The right knee motor of our legged robot sits in a smooth round case at the hip and gets hot while the robot stands. We need a piece round that case that leads heat into the aluminium thigh and the air, and closes the gaps in the hip's outside.

Datum: the thigh's inboard face. Distances run inboard, angles from the direction to the knee, with the thigh pointing level to the rear.

- Case: 106 mm across, ending at 70 mm.
- Cable: 4.4 mm thick. It leaves the case's side between 58 and 67 mm and lies along the case to the thigh at 0°, with a thin two-wire lead beside it.
- Plastic drum shell, 120 mm across: covers the first 19.7 mm, except from 62° above to 52° below. Fill that opening flush.
- Plastic band, 118.6 mm across at its outboard end: starts at 47.2 mm and runs on past the case's end, to 71.3 mm. It is open for 15.3° each side of 0°, over the cable. Close that gap.
- Thigh: two 3.4 mm holes, 56.5 mm from the case's axis, at 20° above and 20° below. M3 screws come through them and reach 9 mm past the thigh's inboard face.

No load beyond knocks. 100 a year.

Heat needs metal, close contact and area. I turn the collar from 6061 with a 106.1 mm bore, so it slides over the case with a film of heat-conducting paste about 0.05 mm thick.

Between the drum shell and the band it is a full ring, 27 mm long and 6 to 7 mm thick. Toward the thigh it goes on as an arm through the shell's opening, 120 mm across to lie flush, and its end face presses on the thigh and passes heat there. Toward the body a tongue, 15° to each side, lies in the band's gap and covers the cable. It runs to 71.2 mm, 0.1 mm short of the band's end. A tongue that ended at 68.2 mm, just past the cable's outlet, would leave the last 3.1 mm of the gap open, and the groove's mouth with it.

A groove along the bore, out to 58 mm radius, gives the cable room. It stops at 68.2 mm, 1.2 mm past the cable's outlet, and the last 3 mm of the tongue close its end. It leaves 1.3 mm of wall at its thinnest, enough for a cover. Two M3 threads in the arm's end face, 20° to each side of the groove, pull the collar against the thigh. After turning, a mill cuts arm, tongue and groove, the groove from the thigh's end, and the piece is anodised.

The model, in CadQuery:

```python
"""Right hip collar. z runs outboard from the robot's middle, with the thigh's inboard face at z = 217; x points to the knee and y down."""

import math
import cadquery as cq

DRUM_D = 120
DRUM_START = 197
TONGUE_START = 145.8
CHANNEL_START = 148.8
COLLAR_START = 170
COLLAR_STEP = 188
TONGUE_HALF = 15
THIGH_IN = 217
EDGE = 0.5
THREAD_PITCH = {3: 0.5, 4: 0.7, 5: 0.8, 6: 1.0}


def polar(r, angle):
    return (r * math.cos(math.radians(angle)), r * math.sin(math.radians(angle)))


CASE_D = 106
ARM_ANGLES = (-52, 62)
COLLAR_SCREWS, COLLAR_THREAD, COLLAR_CHANNEL_R = [polar(56.5, a) for a in (-20, 20)], 10, 58


def section():
    """The collar's turned section in (radius, z), with a lead-in chamfer on every square outside corner."""
    bore, body, drum = (CASE_D + 0.1) / 2, (DRUM_D - 1.4) / 2, DRUM_D / 2
    step_edge = 0.4 * (drum - body)
    return [
        (bore, TONGUE_START + EDGE),
        (bore + EDGE, TONGUE_START),
        (body - EDGE, TONGUE_START),
        (body, TONGUE_START + EDGE),
        (body, COLLAR_STEP),
        (drum - step_edge, COLLAR_STEP),
        (drum, COLLAR_STEP + step_edge),
        (drum, THIGH_IN - EDGE),
        (drum - EDGE, THIGH_IN),
        (bore + EDGE, THIGH_IN),
        (bore, THIGH_IN - EDGE),
    ]


def outside_sector(low, high, start, end):
    """A disc wider than the drum, less the slice between two angles."""
    plane = cq.Workplane("XY", origin=(0, 0, start))
    sector = plane.polyline([(0, 0), polar(150, low), (150, 0), polar(150, high)]).close().extrude(end - start)
    return plane.circle(DRUM_D / 2 + 1).extrude(end - start).cut(sector)


def channel(floor_r, half, start, end, width=12.5):
    """What an end mill takes from a bore's wall, out to that radius and over that many degrees to each side of +x."""
    middle_r, inner_r = floor_r - width / 2, floor_r - width

    def tip(side):
        x, y = polar(middle_r, side * half)
        dx, dy = polar(width / 2, side * (half + 90))
        return (x + dx, y + dy)

    return (
        cq.Workplane("XY", origin=(0, 0, start))
        .moveTo(*polar(floor_r, -half))
        .threePointArc((floor_r, 0), polar(floor_r, half))
        .threePointArc(tip(1), polar(inner_r, half))
        .threePointArc((inner_r, 0), polar(inner_r, -half))
        .threePointArc(tip(-1), polar(floor_r, -half))
        .close()
        .extrude(end - start)
    )


def tapped(size, centres, face, depth):
    """Blind threads that run down from a face; the tap drill goes two pitches further."""
    pitch = THREAD_PITCH[size]
    plane = cq.Workplane("XY", origin=(0, 0, face)).pushPoints(centres)
    thread = plane.circle(size / 2).extrude(-depth)
    drill = plane.circle((size - pitch) / 2).extrude(-(depth + 2 * pitch))
    return thread.union(drill)


def make_left_hip_collar():
    """It slides onto the knee actuator with heat-conducting paste, and gives the motor's heat to the air and the thigh."""
    low, high = ARM_ANGLES
    return (
        cq.Workplane("XZ")
        .polyline(section())
        .close()
        .revolve(360, (0, 0, 0), (0, 1, 0))
        .cut(outside_sector(low + 0.3, high - 0.3, DRUM_START, THIGH_IN))
        .cut(outside_sector(-TONGUE_HALF, TONGUE_HALF, TONGUE_START, COLLAR_START))  # a tongue covers the cable's outlet
        .cut(channel(COLLAR_CHANNEL_R, 3, CHANNEL_START, THIGH_IN))  # the tongue's end closes it
        .cut(tapped(3, COLLAR_SCREWS, THIGH_IN, COLLAR_THREAD))
    )


left = make_left_hip_collar()

result = left.mirror("XZ")
```
